- Datum: centre of the servo's bottom face, z up, mm. The part closes the electronics side of a waterproof servo, 41 x 20 in plan.
- It meets the case at z 4. The case's round-ended spigot (radius 8.75 about x ±10.5) reaches down to z 2.3 and carries a 0.6 O-ring.
- Board underside at z 2.3. Transistors reach down to z 1.55 and pass their heat to this part through 1 mm soft pads.
- Four M2 screws at (±18.1, ±7.6), heads 3.8 x 1.2, must not stand below z 0.
- A three-wire ribbon, 4.3 x 1.4, leaves toward +x, centred on z -0.75. Its rubber sleeve runs from x 7.4 to 12.75 (to 12 below z 0), and from z -1.97 up to 2.65, so that the board presses it into this part. It is 5.6 wide, 6.2 at a round bulge at x 8.4, and must be squeezed all round and held against a tug.
- Nothing below z -4.
- Wet, dusty use; 1,500 a year.

Heat has to leave through this cover and water has to stay out, so it is milled from 6061-T6 and black anodised.

The tray leaves a 0.7 mm floor. That puts 0.85 mm between floor and transistors, so the 1 mm pads are squeezed by 15 %. A recess fits round the spigot with 0.05 mm play a side. Above it a wider gland leaves 0.48 mm for the 0.6 mm O-ring.

The corners are sunk by 1.2 mm, which brings the screw heads flush and leaves 2.8 mm of metal under them.

The ribbon runs below the bottom face, so a boss stands 2.2 mm proud there. Its duct is 5.3 mm wide and 1.8 mm deep, and squeezes the sleeve by 0.15 mm a side. A round bay of 5.9 mm catches the bulge, and the duct's end wall at x 12.6 also holds the sleeve when the lead is pulled.

The model, in build123d:

```python
"""Bottom cover."""

from build123d import *

LENGTH = 41
WIDTH = 20
CORNER_R = 1.5
LOWER_SEAM = 4
SEAM_BREAK = 0.15
FIT = 0.05
EDGE_BREAK = 0.1
CORE_X = (LENGTH - WIDTH) / 2  # centres of the round ends of the case's spigot, and of tray, recess and gland
SCREW_INSET = 2.4
SCREW_HOLE_D = 2.2
SCREW_X, SCREW_Y = LENGTH / 2 - SCREW_INSET, WIDTH / 2 - SCREW_INSET
SCREWS = [(i * SCREW_X, j * SCREW_Y) for i, j in ((-1, -1), (1, -1), (1, 1), (-1, 1))]
CASE_SEAL_GAP = 0.48
LOWER_GLAND_H = 0.75
BOARD_Z = 2.3
SPIGOT_R = 8.75
NOTCH_DEPTH, NOTCH_R, BOTTOM_CHAMFER = 1.2, 2.2, 0.35
BOSS_FROM, BOSS_TO, BOSS_W, BOSS_H, BOSS_R = 2.3, 11.8, 6.7, 2.2, 0.8
FLOOR, TRAY_R, LEDGE_Z = 0.7, 8.2, BOARD_Z - 0.1
RECESS_R, LOWER_GLAND_R = SPIGOT_R + FIT, SPIGOT_R + CASE_SEAL_GAP
DUCT_FROM, DUCT_TO, DUCT_W, DUCT_DEPTH, DUCT_R = 2.9, 12.6, 5.3, 1.8, 0.8
GROMMET_X = 8.4
GROMMET_D = 5.9


def level(z):
    return Plane.XY.offset(z)


def rim(part, z):
    """The outer edges of the largest level face at height z."""
    faces = [f for f in part.faces().filter_by(Plane.XY) if abs(f.center().Z - z) < 1e-4]
    return max(faces, key=lambda f: f.area).outer_wire().edges()


with BuildPart() as cover:
    with BuildSketch(level(NOTCH_DEPTH)):
        RectangleRounded(LENGTH, WIDTH, CORNER_R)
    extrude(amount=LOWER_SEAM - NOTCH_DEPTH)
    # Bottom face, with a sunk corner for each screw head
    with BuildSketch():
        Rectangle(LENGTH, WIDTH)
        with GridLocations(LENGTH, WIDTH, 2, 2):
            RectangleRounded(2 * (SCREW_INSET + NOTCH_R), 2 * (SCREW_INSET + NOTCH_R), NOTCH_R, mode=Mode.SUBTRACT)
    extrude(amount=NOTCH_DEPTH)
    chamfer(rim(cover, 0), BOTTOM_CHAMFER)
    chamfer(rim(cover, LOWER_SEAM), SEAM_BREAK)
    # Cable boss
    with BuildSketch():
        with Locations(((BOSS_FROM + BOSS_TO) / 2, 0)):
            RectangleRounded(BOSS_TO - BOSS_FROM, BOSS_W, BOSS_R)
    extrude(amount=-BOSS_H)
    chamfer(rim(cover, -BOSS_H), BOTTOM_CHAMFER)
    # Tray, recess for the spigot, and the seal's gland
    with BuildSketch(level(FLOOR)):
        SlotCenterToCenter(2 * CORE_X, 2 * TRAY_R)
    extrude(amount=LOWER_SEAM, mode=Mode.SUBTRACT)
    with BuildSketch(level(LEDGE_Z)):
        SlotCenterToCenter(2 * CORE_X, 2 * RECESS_R)
    extrude(amount=LOWER_SEAM, mode=Mode.SUBTRACT)
    with BuildSketch(level(LOWER_SEAM)):
        SlotCenterToCenter(2 * CORE_X, 2 * LOWER_GLAND_R)
    extrude(amount=-LOWER_GLAND_H, mode=Mode.SUBTRACT)
    chamfer(cover.faces().sort_by(Axis.Z)[-1].inner_wires()[0].edges(), EDGE_BREAK)
    # The lead's duct breaks out through the end of the boss; its round bay locks the grommet
    with BuildSketch(level(-DUCT_DEPTH)):
        with Locations(((DUCT_FROM + DUCT_TO) / 2, 0)):
            RectangleRounded(DUCT_TO - DUCT_FROM, DUCT_W, DUCT_R)
        with Locations((GROMMET_X, 0)):
            Circle(GROMMET_D / 2)
    extrude(amount=DUCT_DEPTH + FLOOR, mode=Mode.SUBTRACT)
    with Locations(*[(x, y, LOWER_SEAM) for x, y in SCREWS]):
        Hole(SCREW_HOLE_D / 2)

result = cover.part
```
